A signal housing on a robot tool changer needs two more round M12 connectors that face the changer's centre, and its end faces away from it. They go in a small enclosure on its flat side.

Measured from the centre of a 13 mm wire port in that side:
- two M3 threads, 10 mm to each side along the housing;
- straight side face for 17.5 mm toward the changer's centre and 16.5 mm away from it;
- side face for 21.5 mm above and below, and up to 25 mm free.

The enclosure must:
- hold two panel connectors with M12x1 threads and hexagons 15 mm across flats, facing the changer's centre, with room for 15 mm plug nuts;
- lead their wires to the port;
- seal on a flat gasket against splashed water;
- stand knocks from cables and tools in a weld shop.

300 a year.

Only 300 are needed, so a mould or casting is out. The box is milled from 6061-T6 billet and anodised, and takes knocks well.

It is 29 mm long, to stay on the straight part of the side, 43 mm high and 20.5 mm deep. The two M12x1 threads are stacked in the inner end face, 21.6 mm apart, so 15 mm plug nuts pass each other with 6.6 mm between them.

One pocket, 13 x 33 mm and 17 deep, opens toward the housing and joins both connectors to the wire port. It leaves 8 mm walls at the ends, thick enough for the connector threads, and a 3.5 mm outer wall. The rim round the pocket is flat for the gasket.

Two M3 screws run through the end walls, outside the wire space, with countersunk heads in the outer face. At mid-height the inner one passes between the two connector threads.

CAD program (build123d, mm):

```python
"""Socket box. X runs outward from the changer's centre and Z up; the wire port's centre is at (226.5, 48.5, -6.5)."""

import math
from collections import namedtuple
from build123d import *

DOWN = (0, 0, -1)
OUT = (1, 0, 0)
RIGHT = (0, -1, 0)
COARSE = {3: 0.5, 4: 0.7, 5: 0.8, 6: 1, 8: 1.25, 10: 1.5}
POINT = 0.3  # a twist drill's point, in diameters
Bore = namedtuple("Bore", "kind d depth at along pitch", defaults=(DOWN, None))
module_top = 15
case_half = 48.5
case_bottom = -28
case_mid = (module_top + case_bottom) / 2
gasket_gap = 0.8
upper_z, lower_z = case_mid + 10.8, case_mid - 10.8  # stacked sockets
box_x, box_wide, box_screw_x = (212, 241), 20.5, (216.5, 236.5)
box_mid, box_y = sum(box_x) / 2, case_half + gasket_gap
socket_y = box_y + box_wide / 2
box_room = (13, 33, 17)
box_screws = [(x, box_y + box_wide, case_mid) for x in box_screw_x]
box_screw_bores = [Bore("drill", 3.4, box_wide, box_screws, RIGHT), Bore("sink", 6.8, 0, box_screws, RIGHT)]
box_sockets = Bore("tap", 12, 10.5, [(box_x[0], socket_y, z) for z in (upper_z, lower_z)], OUT, 1)


def pitch_of(row):
    return row.pitch or COARSE[row.d]


def tap_drill(row):
    """Diameter and depth of the hole under a tap."""
    return round(row.d - pitch_of(row), 1), row.depth + 2.5 * pitch_of(row)


def chamfered(profile):
    """A turned outline with each (radius, z, chamfer) corner cut off."""
    points = []
    for k, (r, z, *size) in enumerate(profile):
        for other in (profile[k - 1], profile[(k + 1) % len(profile)]) if size else ():
            part = size[0] / math.dist((r, z), other[:2])
            points.append((r + (other[0] - r) * part, z + (other[1] - z) * part))
        if not size:
            points.append((r, z))
    return points


def turned(profile, mode=Mode.ADD):
    with BuildSketch(Plane.XZ) as half:
        Polygon(*chamfered(profile), align=None)
    revolve(half.sketch, Axis.Z, mode=mode)


def bore(*rows):
    for row in rows:
        r, deep = row.d / 2, row.depth
        if row.kind == "tap":
            core, drilled = tap_drill(row)
            wall = [(r, 0), (r, deep), (core / 2, deep), (core / 2, drilled), (0, drilled + POINT * core)]
        elif row.kind == "sink":
            wall = [(r, 0), (0, r)]
        elif row.kind == "dowel":
            wall = [(r, 0), (r, deep + 1), (0, deep + 1 + POINT * row.d)]
        elif row.kind == "ream":
            wall = [(r + 0.4, 0), (r, 0.4), (r, deep), (0, deep)]
        else:
            wall = [(r, 0), (r, deep), (0, deep + POINT * row.d * (row.kind == "drill"))]
        with BuildPart(mode=Mode.PRIVATE) as cutter:
            turned([(0, 0), *wall])
        with Locations(*[Plane(spot, z_dir=row.along) for spot in row.at]):
            add(cutter.part, mode=Mode.SUBTRACT)


def at_y(y):
    """Drawn in (x, z), facing -Y."""
    return Plane.XZ.offset(-y)


def oblong(wide, high, radius, plane, *centres):
    with BuildSketch(plane) as shape:
        with Locations(*centres):
            RectangleRounded(wide, high, radius) if radius else Rectangle(wide, high)
    return shape.sketch


def make_side_box(*ports):
    with BuildPart() as box:
        extrude(oblong(box_x[1] - box_x[0], module_top - case_bottom, 0, at_y(box_y), (box_mid, case_mid)), -box_wide)
        extrude(oblong(*box_room[:2], 4.5, at_y(box_y), (box_mid, case_mid)), -box_room[2], mode=Mode.SUBTRACT)
        bore(*box_screw_bores, *ports)
    return box.part


result = make_side_box(box_sockets)
```
